Wires to the next joint of a robot arm run through the middle of a motor that turns at 2,000 rpm. A tube must shield them, turn with the joint's output at up to 20 rpm, and carry the magnet ring that reports the joint's angle. From the tube's lower end: the output flange offers a 17 mm bore, 8 mm deep. The spinning shaft round the tube has a 21 mm bore. The magnet ring, with a 17.02 mm bore, must sit at 128.1 mm and is fixed by a set screw. A ball bearing, 17 × 23 × 4 mm, sits from 136.1 to 140.1 mm. The wire bundle is 6 mm thick and twists as the joint turns. Loads are small, but the ring must run true. 300 a year.

The tube has to fill the space between a twisting bundle and a spinning shaft. Drawn 6061 tube of 19.05 mm with a 2.1 mm wall leaves 14.85 mm for the wires and about 1 mm of air to the shaft all round. Only the two ends need turning.

The lower neck is 17.06 mm, a 0.06 mm press in the flange, so the tube turns with the output without a screw. The neck is 9 mm long for an 8 mm bore, so the larger diameter doesn't touch the flange.

The upper neck is 16.99 mm and slides into ring and bearing. Its shoulder at 128.1 mm sets the ring's height. The bearing sits right above the ring and keeps it true, although the tube is held 120 mm away. The necks keep about 1.1 mm of wall. The bore's ends are chamfered and the tube is tumbled, so that no edge cuts the wires.

CAD program (CadQuery, mm):

```python
"""Large wire tube."""

import cadquery as cq

BEARING_W = 7
BOARD_T = 1.6
SHIELD_RIM = 3
LOWER_POST = 15
MIDDLE_POST = 10
READER_T = 1.5
READER_GAP = 0.5
TUBE_BEARING_W = 4
TUBE_SEAT = 8
TUBE_PRESS = 0.06
HUB_H = 5

out, inset = 80, 4
tube_d, tube_wall, neck = 19.05, 2.1, 17
gear_front, gear_depth = 25, 32
motor_stack, motor_winding = 23, 5.5

# Levels in a joint, along its axis from the middle of the side port (+x) toward the cap (+z).
face = inset - out
seat = face + gear_front
gear_end = seat + gear_depth
front_bearing = gear_end + 3
stack = front_bearing + BEARING_W + motor_winding
deck = stack + motor_stack + motor_winding + 2.5
board = deck + SHIELD_RIM + LOWER_POST
joint_ring = board + BOARD_T + READER_T + READER_GAP
guard = board + BOARD_T + MIDDLE_POST
tube_start, tube_end = face + HUB_H - TUBE_SEAT, guard + TUBE_BEARING_W
tube_bore = tube_d - 2 * tube_wall

inner, pressed, running = tube_bore / 2, (neck + TUBE_PRESS) / 2, neck / 2 - 0.005
shoulder, length = joint_ring - tube_start, tube_end - tube_start

tube = (
    cq.Workplane("XZ")
    .polyline([
        (inner, 0),
        (pressed, 0),
        (pressed, TUBE_SEAT + 1),
        (tube_d / 2, TUBE_SEAT + 1),
        (tube_d / 2, shoulder),
        (running, shoulder),
        (running, length),
        (inner, length),
    ])
    .close()
    .revolve(360, (0, 0, 0), (0, 1, 0))
    .faces("<Z or >Z")
    .edges()
    .chamfer(0.3)
)

result = tube
```
